Behind a 1.9 m mast stands an upright back plate, 315 high, and two braces tie it to the horizontal plate below. Together with the mast's own foot bolts they resist 1.1 kN m of tipping in an emergency stop. Take the brace's lower front corner as datum. M6 screws come through the back plate at 55, 110, 210 and 265 up, and through the floor plate at 15 and 50 back; the floor plate ends 92 back, but in line with the right brace an M8 screw holds it down from above, in a 14 mm counterbore 79 back that must stay open. An 8 mm cable with a 21 mm plug must cross through the brace about 34 back and 40 up, without chafing; in the left brace a 5 mm signal cable shares its hole. On the left brace a cable-chain bracket fixes to the outer face with four M4 screws, 9 and 52 back, 80 and 98 up. Every gram rides on the saddle and must be sped up and stopped with it, so the brace is to be light. 300 a year, both sides alike.

The brace is a web between two square edges, milled from 12 mm flat 6061 bar. Twelve is what M6 threads need when they enter the edges. Both edges are cut in one pass, because their squareness sets how upright the back plate stands.

It is 65 deep at the foot and 50 at the top, as the bending fades upward. Mass matters, so a pocket 27 × 241 mm leaves a 2 mm skin and a full-thickness frame that carries the load.

The cable hole is 30 mm, for a grommet of 24 mm bore that passes the plug. A recess round it thins the plate to 2 mm, which is what the grommet's groove grips. The bracket's M4 threads sit in solid metal on either side, and both braces have them, so one part serves left and right.

CAD program (CadQuery, mm):

```python
"""Gusset."""

import cadquery as cq

PITCH = {3: 0.5, 4: 0.7, 5: 0.8, 6: 1, 8: 1.25}
CORE = {3: 2.5, 4: 3.3, 5: 4.2, 6: 5, 8: 6.8}
RUN_OUT = 3  # pitches drilled below a blind thread
SHEET = 2
GROMMET_30 = (30, 24, 37, 2.2)
GROMMET_ROOM = 2

SADDLE_TOP = 80
TRAY_Z = 5
CHAIN_R = 100
CHAIN_HIGH = TRAY_Z + SHEET + 2 * CHAIN_R
ADAPTER_T = 15
CORNER_R = 2
FOOT_Z = SADDLE_TOP + ADAPTER_T
BACK_H = 315
GUSSET_T = 12
GUSSET_FOOT = 65
GUSSET_TOP = 50
GUSSET_SCREWS_Z = (55, 110, 210, 265)
GUSSET_SCREWS_Y, CABLE_HOLE_AT = (15, 50), (34, 40)
GUSSET_OUTLINE = [(0, 0), (GUSSET_FOOT, 0), (GUSSET_TOP, BACK_H), (0, BACK_H)]
GUSSET_SKIN = 2
RELIEF_R = 8
POCKET_Y, POCKET_Z = (18, 45), (66, BACK_H - 8)
ARM_SCREWS = [(y, below) for y in (9, 52) for below in (14, 32)]


def thread(size, depth):
    """Core diameter, thread diameter, thread depth and drilled depth of a blind tapped hole."""
    return CORE[size], size, depth, depth + RUN_OUT * PITCH[size]


front = cq.Workplane("XZ")
foot = cq.Workplane("YX")
left = cq.Workplane("ZY", origin=(-GUSSET_T / 2, 0, 0))

pocket = (
    cq.Workplane("YZ", origin=(-GUSSET_T / 2, 0, 0))
    .center(sum(POCKET_Y) / 2, sum(POCKET_Z) / 2)
    .rect(POCKET_Y[1] - POCKET_Y[0], POCKET_Z[1] - POCKET_Z[0])
    .extrude(GUSSET_T - GUSSET_SKIN)
    .edges("|X")
    .fillet(RELIEF_R)
)

hole, _, flange, _ = GROMMET_30

gusset = (
    cq.Workplane("YZ")
    .polyline(GUSSET_OUTLINE)
    .close()
    .extrude(GUSSET_T / 2, both=True)
    .edges("|X")
    .edges(">Z")
    .edges(">Y")
    .fillet(CORNER_R)
    .cut(pocket)
    # front threads
    .copyWorkplane(front)
    .pushPoints([(0, z) for z in GUSSET_SCREWS_Z])
    .cboreHole(*thread(6, 12))
    # foot threads
    .copyWorkplane(foot)
    .pushPoints([(y, 0) for y in GUSSET_SCREWS_Y])
    .cboreHole(*thread(6, 14))
    # arm threads
    .copyWorkplane(left)
    .pushPoints([(CHAIN_HIGH - FOOT_Z - below, y) for y, below in ARM_SCREWS])
    .cboreHole(*thread(4, 7.5))
    # cable hole, and the recess round it that leaves a skin for the grommet's groove
    .copyWorkplane(left)
    .pushPoints([CABLE_HOLE_AT[::-1]])
    .cboreHole(hole, flange + GROMMET_ROOM, GUSSET_T - SHEET)
)

result = gusset
```
